- Lift-off cover for the battery hatch of a small survey boat. It keeps out rain and spray.
- It fits over a raised coaming, 393 × 228 mm measured 17 mm below its top. The sides lean in 7 degrees. The deck lies 22 mm below the coaming top.
- Four solid stops hold the cover's underside 3.8 mm above the coaming top. Each takes an M6 knob from above.
- Datum: midpoint between the rear stops. The rear pair is 194 mm apart; the front pair is 172 mm apart and 256 mm ahead. The coaming runs from 45 mm behind the datum to 348 mm ahead.
- A foam seal pushes up with about 320 N in all. A separate stiffening ring is bonded to the underside, inside the opening.
- Sun, -10 to 50 °C. 150 a year.

The cover is a shallow tray turned upside down, too large for a mould to pay at 150 a year. I vacuum-form it from ASA, which stands sunlight.

The wall is 3 mm. The skirt leans 7 degrees like the coaming, so the part leaves its plug easily and the gap stays even at about 1.6 mm a side. A 7 mm radius round the top edge keeps the hot sheet from thinning at a sharp corner.

The cover is 24 mm high. Its skirt therefore overlaps the coaming by 17 mm against spray, and the rim stops 5 mm above the deck so that water runs out.

The top is flat, because it is the sealing face and also lands on the stops. Four 7 mm holes give each M6 stud 0.5 mm a side for forming and drilling errors. The bonded ring, not extra wall, keeps the top from bowing between the knobs.

The model, in build123d:

```python
"""Hatch cover, the right way up: x runs forward, y to port.

The brief's datum, midway between the rear stops, is at x = 216, y = 0; the stops' tops are at z = 310.
"""

import math
from build123d import *

SIDES = (1, -1)  # port, starboard
WALL = 3
COVER = [(169, 0), (169, 42), (171, 82), (184, 110), (225, 115), (290, 117), (360, 116), (430, 110), (490, 101), (538, 76),
         (564, 36), (568, 0)]
COVER_TOP, COVER_RIM, COVER_R, DRAFT = 313, 289, 7, 7
KNOBS = [(x, side * y) for x, y in ((216, 97), (472, 86)) for side in SIDES]
KNOB_HOLE = 7


def mirrored(half):
    """Both sides of a line, from its port half."""
    return [*half, *[(p[0], -p[1], *p[2:]) for p in half[-2:0:-1]]]


def batten(points, t):
    """The point at station t of the fair curve (a cubic B-spline) that the points govern."""
    i, f = math.floor(t), t % 1
    weights = ((1 - f) ** 3, 3 * f ** 3 - 6 * f * f + 4, -3 * f ** 3 + 3 * f * f + 3 * f + 1, f ** 3)
    near = [points[(i + k - 1) % len(points)] for k in range(4)]
    return tuple(sum(w * c for w, c in zip(weights, column)) / 6 for column in zip(*near))


def ring(points):
    """A closed outline, port and starboard edge, through the points of its port half."""
    across = [Vector(0, points[1].Y), Vector(0, -points[-2].Y)]
    port = Edge.make_spline(points, across, parameters=list(range(len(points))), scale=False)
    return port, port.mirror(Plane.XZ)


def lofted(bands):
    """A solid with flat ends; each band of its side is a loft through rings."""
    sides = [Shell.make_loft([Wire([r[side]]) for r in band], ruled=len(band) == 2).face() for band in bands for side in (0, 1)]
    return Solid(Shell([Face(Wire(bands[0][0])), *sides, Face(Wire(bands[-1][-1]))]))


def plan(half, z, grow=0.0):
    """A fair level outline, grown outward by grow."""
    line, points = mirrored(half), []
    for k in range(len(line) + 1):
        ahead = (Vector(batten(line, k / 2 + 0.01)) - Vector(batten(line, k / 2 - 0.01))).normalized()
        points.append(Vector(*batten(line, k / 2), z) + Vector(-ahead.Y, ahead.X) * grow)
    return ring(points)


def banded(half, *bands):
    """A solid on a fair plan; each band is lofted through outlines given as (z, grow)."""
    return lofted([[plan(half, z, grow) for z, grow in band] for band in bands])


def mound(half, foot, top, radius, inset, shrink=0.0):
    """A drafted rise with a rounded top edge."""
    lean, r = math.radians(DRAFT), radius - inset
    turns = [lean + (math.pi / 2 - lean) * k / 4 for k in range(5)]
    edge = [(top - radius + r * math.sin(a), r * math.cos(a) - radius - shrink) for a in turns]
    return banded(half, [(foot, edge[0][1] + (edge[0][0] - foot) * math.tan(lean)), edge[0]], edge)


def holes_through(places, d):
    with Locations(*places):
        Cylinder(d / 2, 4 * WALL, mode=Mode.SUBTRACT)


with BuildPart() as cover:
    add(mound(COVER, COVER_RIM, COVER_TOP, COVER_R, 0))
    add(mound(COVER, COVER_RIM - 1, COVER_TOP, COVER_R, WALL), mode=Mode.SUBTRACT)
    holes_through([(*p, COVER_TOP) for p in KNOBS], KNOB_HOLE)

result = cover.part
```
